Springs push this plate onto a friction disc; a magnet pulls it back. Heights run from the disc's face, angles from +X. The magnet's poles lie at 3.7 mm, and the stroke is 0.2 mm. The poles are rings from 11 to 25 mm and from 43 to 57 mm.

It slides along three fixed 5 mm spacers, 25.5 mm from the axis at 113°, 243° and 343°, and passes 1.8 N m to them. Four springs, 217 N together, press at radius 25. The disc rubs from 38 to 44.5 mm.

A release nut lifts it from the centre: collar 10.6 mm, head 15 mm across and 1.6 mm thick. At rest the head ends level with the disc's face, and must rise 0.6 mm before it lifts anything. Two 4.5 mm holes in the magnet, radius 24.5 at 23° and 203°, stay uncovered. Damp air; 30,000 a year.

The flux crosses this plate from ring to ring, so it takes all the thickness there is: 3.7 less the 0.2 mm stroke is 3.5 mm. Low-carbon S235 is blanked at 57 mm to cover the outer pole, counterbored, ground on both faces and zinc plated.

Three open notches, 5.6 mm wide, leave 0.3 mm on each side of the spacers. The plate slides freely, and the notch flanks carry the torque. Their corners at the rim are rounded to 2 mm.

The nut's seat is 15.8 mm across and 2.2 mm deep, on the disc side: 1.6 mm for the head and 0.6 mm of free travel. That leaves a 1.3 mm lip round an 11.4 mm hole, which clears the collar by 0.4 mm.

Two 11 mm scallops in the rim keep the magnet's plain holes open.

The part in CadQuery (millimetres):

```python
"""Armature."""

from math import cos, hypot, radians, sin
import cadquery as cq

SPACER_R = 25.5
SPACER_START, SPACER_STEP = 113, 130
BODY_D = 57
SPARE_ANGLES = [SPACER_START - 90, SPACER_START + 90]
ARMATURE_T = 3.5
NOTCH_W, NOTCH_CORNER = 5.6, 2  # the notches slide on the spacers and carry the torque
SCALLOP_D, SCALLOP_R = 11, 27  # under the body's plain holes
NUT_HOLE, NUT_SEAT_D, NUT_SEAT_DEPTH = 11.4, 15.8, 2.2  # the sleeve nut passes freely


def polar(r, angle):
    return r * cos(radians(angle)), r * sin(radians(angle))


def on_rim(edge):
    """The corners where notches and scallops meet the rim."""
    c = edge.Center()
    return abs(hypot(c.x, c.y) - BODY_D / 2) < 1e-3 and abs(c.y) > 1e-3


notches = (
    cq.Workplane("XY")
    .polarArray(BODY_D / 2, SPACER_START - SPACER_STEP, SPACER_STEP, 3, fill=False)
    .slot2D(BODY_D - 2 * SPACER_R + NOTCH_W, NOTCH_W)
    .extrude(ARMATURE_T)
)

scallops = (
    cq.Workplane("XY")
    .pushPoints([polar(SCALLOP_R, a) for a in SPARE_ANGLES])
    .circle(SCALLOP_D / 2)
    .extrude(ARMATURE_T)
)

armature = (
    cq.Workplane("XY")
    .circle(BODY_D / 2)
    .extrude(ARMATURE_T)
    .cut(notches)
    .cut(scallops)
    .edges("|Z")
    .filter(on_rim)
    .fillet(NOTCH_CORNER)
    .faces("<Z")
    .workplane(origin=(0, 0, 0))
    .cboreHole(NUT_HOLE, NUT_SEAT_D, NUT_SEAT_DEPTH)
)

result = armature
```
